- Job: carries the locating ball bearing of an electric motor's shaft inside an aluminium end shield.
- Datum: the shield's web, z = 0, with z pointing into the motor.
- Shield: 72 mm bore, from z = 0 to 21.
- Four M5 screws come through the web on a 63 mm circle and reach 5 mm past it. Oil splashes their heads, which sit on sealing washers.
- Bearing: 62 mm outside, 16 mm wide, front face at z = 10. The outer ring must be held both ways and be replaceable.
- A retaining ring on the shaft, 38 mm across, turns just ahead of the bearing.
- Room: 80 mm diameter, back to z = 42.
- Loads: 1,175 N radial; axially 150 N rearward or 180 N forward.
- Up to 120 °C; 3,000 a year.

The bearing ring is steel and the shield is aluminium, so a steel cup keeps the ring's fit when everything warms. It is turned from tube in free-cutting steel and zinc-plated.

The screw circle decides the floor. At 31.5 mm radius the threads would run into the edge of the 62 mm bearing. So the floor is 10 mm thick and the holes are blind: 6.5 mm of thread, with the drill point ending at 8.9 mm, 1.1 mm short of the ring. No oil path opens through the cup, and the sealing washers under the screw heads keep oil out of the joint between cup and web.

The 52 mm floor bore leaves a 5 mm shoulder for the outer ring and clears the retaining ring on the shaft. Behind the bearing a 65 mm groove takes a standard 62 mm circlip, with 5 mm of wall beyond it to carry the rearward push. The wall is 5 mm, and 3.5 mm at the groove. The outside is 71.96 mm, so the cup slides into its seat.

The part in CadQuery (millimetres):

```python
"""Bearing cap. A steel cup round the locating bearing; the screws through the shield's web end in its floor, short of the outer ring"""

from math import radians, tan
import cadquery as cq

SLIP = 0.04
PITCH = {3: 0.5, 4: 0.7, 5: 0.8, 6: 1, 8: 1.25}
FRONT_BEARING, FRONT_BEARING_AT = (30, 62, 16), 25  # 6206: 1175 N of its 19.5 kN under the belt, 25,000 h at 3000 rpm
BORE_CIRCLIP = (65, 2, 5.5)  # DIN 472, in the 62 bore
POCKET_FLOOR = 11
WEB_T = 4
CAP_SCREW_R = 31.5
CAP_D = 72
CAP_BORE = 52
CAP_L = 33
CAP_THREAD_DEPTH = 6.5
CAP_AT = POCKET_FLOOR + WEB_T


def tap_drill(d):
    return round(d - PITCH[d] + 0.04, 1)


def drill_depth(d, thread_depth):
    return thread_depth + 2 * PITCH[d]


def tapped(d, thread_depth):
    """What a 140 degree drill, and a tap after it, take away above z = 0."""
    r, depth = tap_drill(d) / 2, drill_depth(d, thread_depth)
    return (
        cq.Workplane("XZ")
        .polyline([
            (0, 0),
            (d / 2, 0),
            (d / 2, thread_depth),
            (r, thread_depth),
            (r, depth),
            (0, depth + r / tan(radians(70))),
        ])
        .close()
        .revolve(360, (0, 0), (0, 1))
    )


CAP_FLOOR = FRONT_BEARING_AT - CAP_AT
CAP_GROOVE = (BORE_CIRCLIP[0], CAP_FLOOR + FRONT_BEARING[2] - 0.15, CAP_FLOOR + FRONT_BEARING[2] + BORE_CIRCLIP[1])

root, start, end = CAP_GROOVE
inner, outer = cq.selectors.RadiusNthSelector(0), cq.selectors.RadiusNthSelector(-1)

seat = cq.Workplane("XY", origin=(0, 0, CAP_FLOOR)).circle(FRONT_BEARING[1] / 2).extrude(CAP_L - CAP_FLOOR)
groove = cq.Workplane("XY", origin=(0, 0, start)).circle(root / 2).extrude(end - start)
screw_hole = tapped(5, CAP_THREAD_DEPTH).val()
screw_holes = (
    cq.Workplane("XY")
    .polarArray(CAP_SCREW_R, 0, 360, 4)
    .eachpoint(lambda loc: screw_hole.moved(loc))
)

cap = (
    cq.Workplane("XY")
    .circle((CAP_D - SLIP) / 2)
    .circle(CAP_BORE / 2)
    .extrude(CAP_L)
    .cut(seat)
    .faces("<Z").edges(outer).chamfer(0.8)
    .faces("<Z").edges(inner).chamfer(0.5)
    .faces(">Z").edges(outer).chamfer(0.5)
    .faces(">Z").edges(inner).chamfer(0.8)
    .cut(groove)
    .cut(screw_holes)
)

result = cap
```
